Nine wound teeth form the stator of a small servo motor, and this is the sheet for one of them. Datum: the motor's axis, the tooth along x.

The rotor is 29 mm across. The closed ring is held by an aluminium housing bored 50 H6, which runs from 5 to 105 °C, and must not come loose under 1.97 N m. Stack height is 22 mm.

Each tooth is wound before the ring is closed: 126 turns of 0.28 mm wire over a 1 mm insulating lining, in a winding up to 3.9 mm deep at its outer end. Neighbouring teeth stand at 40° and must find each other without a fixture. The field alternates at 150 Hz. The yearly need is about 3.2 million sheets.

At millions a year the sheet is stamped, from 0.5 mm M400-50A with bonding varnish, 44 to a stack. The tooth lies along the rolling direction.

The bore is 30 mm, leaving 0.5 mm round the rotor. The tooth is 4.8 mm wide; with the lining and 3.9 mm of winding it reaches 7.3 mm from its middle, just inside the 20° line to the next tooth. The tip widens to 9 mm, so slot mouths close to about 1.5 mm, which does no harm as the winding is done before.

The ring is 50.09 mm outside, gauged within 0.01 mm, to be shrunk in. Heat takes 0.048 mm of that grip at 105 °C, and at the loosest fit 0.016 mm remains.

A round tongue of 0.5 mm radius on one flank enters a socket in the next tooth with 0.025 mm of play a side, so bonded stacks slide together. Corners at the joints are only 0.1 mm, to keep the flats that carry the squeeze.

The part in FreeCAD (millimetres):

```python
"""Stator lamination."""

import math
import FreeCAD as App
import Part
from FreeCAD import Vector

STATOR_BORE = 50
TEETH = 9
SHEET = 0.5
STATOR_ID = 30
SHRINK_FIT = 0.09
TOOTH_WIDE, TIP_WIDE, TIP_BACK, YOKE_FACE = 4.8, 9, 15.7, 21.4
TONGUE_AT, TONGUE_R, TONGUE_OUT = 23.9, 0.5, 0.45
SOCKET_PLAY = 0.025  # a side, so that the bonded stacks slide together; the tongue's crown bears with the flats once the ring is shrunk in
PUNCH_CORNER, JOINT_CORNER = 0.25, 0.1  # small at the joints, whose flats bear the shrink fit


def lean(depth, angle):
    """How far a drafted wall leans over its depth."""
    return depth * math.tan(math.radians(angle))


def polar(radius, angle):
    return radius * math.cos(math.radians(angle)), radius * math.sin(math.radians(angle))


def joint_edges(angle, play, start, end):
    """The yoke's end from radius start to end, with its round dovetail and the rounded corners at the neck."""
    turn = App.Rotation(Vector(0, 0, 1), angle)
    radius = TONGUE_R + play
    centre = Vector(TONGUE_AT, TONGUE_OUT - play, 0)
    along = math.sqrt((radius + JOINT_CORNER) ** 2 - (centre.y - JOINT_CORNER) ** 2)
    necks = []
    for sign in ((-1, 1) if start < end else (1, -1)):
        corner = Vector(TONGUE_AT + sign * along, JOINT_CORNER, 0)
        to_centre = (centre - corner).normalize()
        middle = (to_centre + Vector(0, -1, 0)).normalize()
        necks.append([turn.multVec(p) for p in (Vector(corner.x, 0, 0), corner + middle * JOINT_CORNER,
                                                corner + to_centre * JOINT_CORNER)])
    (flat_1, middle_1, round_1), (flat_2, middle_2, round_2) = necks
    crown = turn.multVec(centre + Vector(0, radius, 0))
    return [
        Part.LineSegment(turn.multVec(Vector(start, 0, 0)), flat_1).toShape(),
        Part.Arc(flat_1, middle_1, round_1).toShape(),
        Part.Arc(round_1, crown, round_2).toShape(),
        Part.Arc(round_2, middle_2, flat_2).toShape(),
        Part.LineSegment(flat_2, turn.multVec(Vector(end, 0, 0))).toShape(),
    ]


def round_corners(solid, corners, radius):
    """Fillet the upright edges at those corners (x, y, radius) that have this radius, on both sides of the tooth."""
    places = [Vector(x, sign * y, SHEET / 2) for x, y, r in corners if r == radius for sign in (-1, 1)]
    edges = [e for e in solid.Edges if any(e.CenterOfMass.distanceToPoint(p) < 1e-3 for p in places)]
    return solid.makeFillet(radius, edges)


def tooth():
    """One ninth of the stator, its tooth along x; a round dovetail at one end of the yoke locks in the next one's socket."""
    half, outside = 180 / TEETH, (STATOR_BORE + SHRINK_FIT) / 2
    tip_x = math.sqrt((STATOR_ID / 2) ** 2 - (TIP_WIDE / 2) ** 2)
    side = [(tip_x, TIP_WIDE / 2, PUNCH_CORNER), (TIP_BACK, TIP_WIDE / 2, PUNCH_CORNER), (TIP_BACK, TOOTH_WIDE / 2, PUNCH_CORNER),
            (YOKE_FACE, TOOTH_WIDE / 2, PUNCH_CORNER), (YOKE_FACE, lean(YOKE_FACE, half), JOINT_CORNER),
            (*polar(outside, half), JOINT_CORNER)]
    yoke_inside = YOKE_FACE / math.cos(math.radians(half))
    outer_x, outer_y = polar(outside, half)

    edges = Part.makePolygon([Vector(x, -y, 0) for x, y, r in side[:-1]]).Edges
    edges += joint_edges(-half, SOCKET_PLAY, yoke_inside, outside)
    edges.append(Part.Arc(Vector(outer_x, -outer_y, 0), Vector(outside, 0, 0), Vector(outer_x, outer_y, 0)).toShape())
    edges += joint_edges(half, 0, outside, yoke_inside)
    edges += Part.makePolygon([Vector(x, y, 0) for x, y, r in side[-2::-1]]).Edges
    edges.append(Part.Arc(Vector(tip_x, TIP_WIDE / 2, 0), Vector(STATOR_ID / 2, 0, 0), Vector(tip_x, -TIP_WIDE / 2, 0)).toShape())

    solid = Part.Face(Part.Wire(edges)).extrude(Vector(0, 0, SHEET))
    solid = round_corners(solid, side, PUNCH_CORNER)
    return round_corners(solid, side, JOINT_CORNER)


result = tooth()
Part.show(result)
```
